- Carries a microscope's stage and condenser up and down a vertical ball rail.
- Datum: optical axis x = y = 0, y to the back; stage plate's seat z = 0.
- Stage plate: four M4 screws at x = ±18, y = 53 and 85.5.
- Rail runner: 27 wide, face at y = 90, M3 threads 20 x 20 about x = 4.5, z = -56. Its left side sets the stage square.
- Focus rack: 7 wide, back at y = 100.9, x = -13, M3 threads at z = -64.5 and -42.
- Condenser slide: runs on a face at y = 46; its 6 wide toothed rib reaches y = 50.4. Two gibs, M3 at x = ±18, z = -79 and -35.
- Condenser pinion: across at y = 53.5, z = -56; 8 mm journals, head 11 x 2.5.
- Upper stop: 4 mm dowel on the left, y = 95.5, z = -84.3; up to 333 N vertically.
- Lower stop: the foot's deck, z = -105, after 16 mm.
- 2,000 a year.

Nearly every neighbour sits on a vertical face, so one section can serve them all. The bracket is sawn from a 6063-T6 extrusion, 45 mm wide, then milled, drilled and anodised for the sliding condenser.

It is 89 mm long, which lands its lower end on the deck after 16 mm of travel.

A 37 x 20 mm hollow runs right through. It saves weight and houses the heads of the runner and rack screws, which a key reaches through 6 mm holes in the front wall. The wall behind the runner is 9 mm, so an M3 x 12 screw enters the runner by 3 mm.

At the back, a channel 27.5 mm wide takes the 27 mm runner. Its left cheek is milled as a datum and pushed against the runner, so screw clearance does not set the stage's squareness. The other side keeps 0.5 mm free.

A 7 mm groove in front clears the condenser's rib. The dowel is pressed into a 3.97 mm hole.

The model, in CadQuery:

```python
"""Stage bracket. The stage plate's seat, z = 0 in the brief, is at z = 178 here; x and y are the brief's."""

from math import sqrt
import cadquery as cq

TIGHT = 0.03
MESH = 0.1
DECK_Z = 73
ARM_Y = 103
FOCUS_Y = 118
FOCUS_Z = 119
FOCUS_DOWN = 16
FOCUS_UP = 5
RACK_M = 0.5
PINION_Z = 18
RAIL_X = 4.5
RAIL_H = 13
RUNNER_Z, RUNNER_W, RUNNER_SCREWS = 122, 27, [(x, y) for x in (-10, 10) for y in (-10, 10)]
RACK_X = -13
RACK_H = 13
FOCUS_RACK_SCREWS = (-5.5, 17)
LIMIT_R = 25.5
LIMIT_OFF = 4
PIN_D = 4
PIN_Y = 95.5
PIN_Z = FOCUS_Z - FOCUS_UP - sqrt((LIMIT_R + PIN_D / 2) ** 2 - (FOCUS_Y - LIMIT_OFF - PIN_Y) ** 2)
BRACKET_W, BRACKET_Y, BRACKET_Z, BRACKET_TOP, VOID = 45, 46, DECK_Z + FOCUS_DOWN, 178, (37, 61, 81, 1)
GIB_X = 18
GIB_SCREWS = (99, 143)
LIFT_Y = 53.5
LIFT_Z = 122
LIFT_TEETH = 14
LIFT_HEAD = (11, 2.5)
BED_SCREWS = [(x, y) for x in (-18, 18) for y in (53, 85.5)]


def mirrored(half):
    return half + [(-x, y) for x, y in half[::-1]]


FOCUS_PITCH_Y = FOCUS_Y - RACK_M * PINION_Z / 2 - MESH
LIFT_PITCH_Y = LIFT_Y - RACK_M * LIFT_TEETH / 2 - MESH
RACK_SEAT, RUNNER_SEAT = FOCUS_PITCH_Y + RACK_M - RACK_H, ARM_Y - RAIL_H
CHEEKS = [RAIL_X + RUNNER_W / 2 + 0.5, RAIL_X - RUNNER_W / 2]  # the left one is a datum: it bears on the runner's side and squares the stage
GIB_SPOTS = [(x, z) for x in (-GIB_X, GIB_X) for z in GIB_SCREWS]
FOCUS_RACK_SPOTS = [(RACK_X, FOCUS_Z + z) for z in FOCUS_RACK_SCREWS]
BRACKET_SECTION = [*mirrored([(BRACKET_W / 2, RACK_SEAT), (BRACKET_W / 2, BRACKET_Y), (3.5, BRACKET_Y), (3.5, LIFT_PITCH_Y + 1)])[::-1],
                   (CHEEKS[0], RACK_SEAT), (CHEEKS[0], RUNNER_SEAT), (CHEEKS[1], RUNNER_SEAT), (CHEEKS[1], RACK_SEAT)]

width, near, far, radius = VOID
screws = [(RAIL_X + x, RUNNER_Z + z) for x, z in RUNNER_SCREWS] + FOCUS_RACK_SPOTS

void = (
    cq.Workplane("XY", origin=(0, (near + far) / 2, 0))
    .rect(width, far - near)
    .extrude(BRACKET_TOP)
    .edges("|Z")
    .fillet(radius)
)

top = cq.Workplane("XY", origin=(0, 0, BRACKET_TOP))
front = cq.Workplane("XZ", origin=(0, BRACKET_Y, 0))
seat = cq.Workplane("XZ", origin=(0, far, 0))
right = cq.Workplane("YZ", origin=(BRACKET_W / 2, 0, 0))
left = cq.Workplane("ZY", origin=(-BRACKET_W / 2, 0, 0))

result = (
    cq.Workplane("XY", origin=(0, 0, BRACKET_Z))
    .polyline(BRACKET_SECTION)
    .close()
    .extrude(BRACKET_TOP - BRACKET_Z)
    .cut(void)
    .copyWorkplane(top).pushPoints(BED_SCREWS).hole(4, 8)
    .copyWorkplane(front).pushPoints(GIB_SPOTS).hole(3, 8)
    .copyWorkplane(front).pushPoints(screws).hole(6, near - BRACKET_Y)
    .copyWorkplane(seat).pushPoints(screws).hole(3.4, RACK_SEAT - far)
    .copyWorkplane(right).pushPoints([(LIFT_Y, LIFT_Z)]).cboreHole(8.05, LIFT_HEAD[0] + 0.5, LIFT_HEAD[1])
    .copyWorkplane(left).pushPoints([(PIN_Z, PIN_Y)]).hole(PIN_D - TIGHT, 9)
)
```
